A helium cylinder is clamped to an aluminium case by this ring, which stays on the cylinder for life while the case comes off for service. The cylinder is 304L, 102 mm outside, with a brim 108 mm across and 3 mm thick at its end; the brim's end face is the datum and seals on the case with an O-ring that reaches 97.6 mm diameter. The case has a 138 mm round face, cut by a flat 58 mm from the axis midway between two threads, with six M6 threads on 122 mm, and 26 bar inside the seal pulls with 19.4 kN; 400 rings a year are needed, at 10 to 40 °C.

The ring has to pull the brim down without disturbing the sealing face. I turn it from 304L, the cylinder's own steel, so that the two can be TIG welded. It lies over the brim in a 108.1 × 3 mm rebate. The weld is then on the far side from the O-ring, and the brim, not the weld, carries the pressure load.

Thickness is 7 mm, which leaves a 4 mm lip above the brim. The load is 19,400 / (π × 108) = 57 N per mm of edge. At the full 3 mm overhang the lip sees 57 × 3 × 6 / 4² = 64 MPa, against 170 MPa yield. The bore is 102.1 mm, 0.1 mm over the cylinder, so the shoulder and bore locate the ring for welding.

Outside diameter matches the case's round at 138 mm. The ring stands out 11 mm past the flat, but the screw heads beside it still lie over the case. Six 6.6 mm holes take the screws, at 3.2 kN each.

The part in CadQuery (millimetres):

```python
"""Warm flange."""

import cadquery as cq

WARM_D = 102
WARM_FLANGE_D, WARM_FLANGE_T, WARM_PCD = 138, 7, 122
WELD_PLAY, BRIM_D, BRIM_T = 0.1, 108, 3
CLEAR = {3: 3.4, 4: 4.5, 5: 5.5, 6: 6.6}

result = (
    cq.Workplane("XY")
    .circle(WARM_FLANGE_D / 2)
    .extrude(WARM_FLANGE_T)
    .faces("<Z or >Z")
    .edges()
    .chamfer(0.5)
    .cut(cq.Workplane("XY").circle((WARM_D + WELD_PLAY) / 2).extrude(WARM_FLANGE_T))
    .cut(cq.Workplane("XY").circle((BRIM_D + WELD_PLAY) / 2).extrude(BRIM_T))
    .cut(
        cq.Workplane("XY")
        .polarArray(WARM_PCD / 2, 30, 360, 6)
        .circle(CLEAR[6] / 2)
        .extrude(WARM_FLANGE_T)
    )
)
```
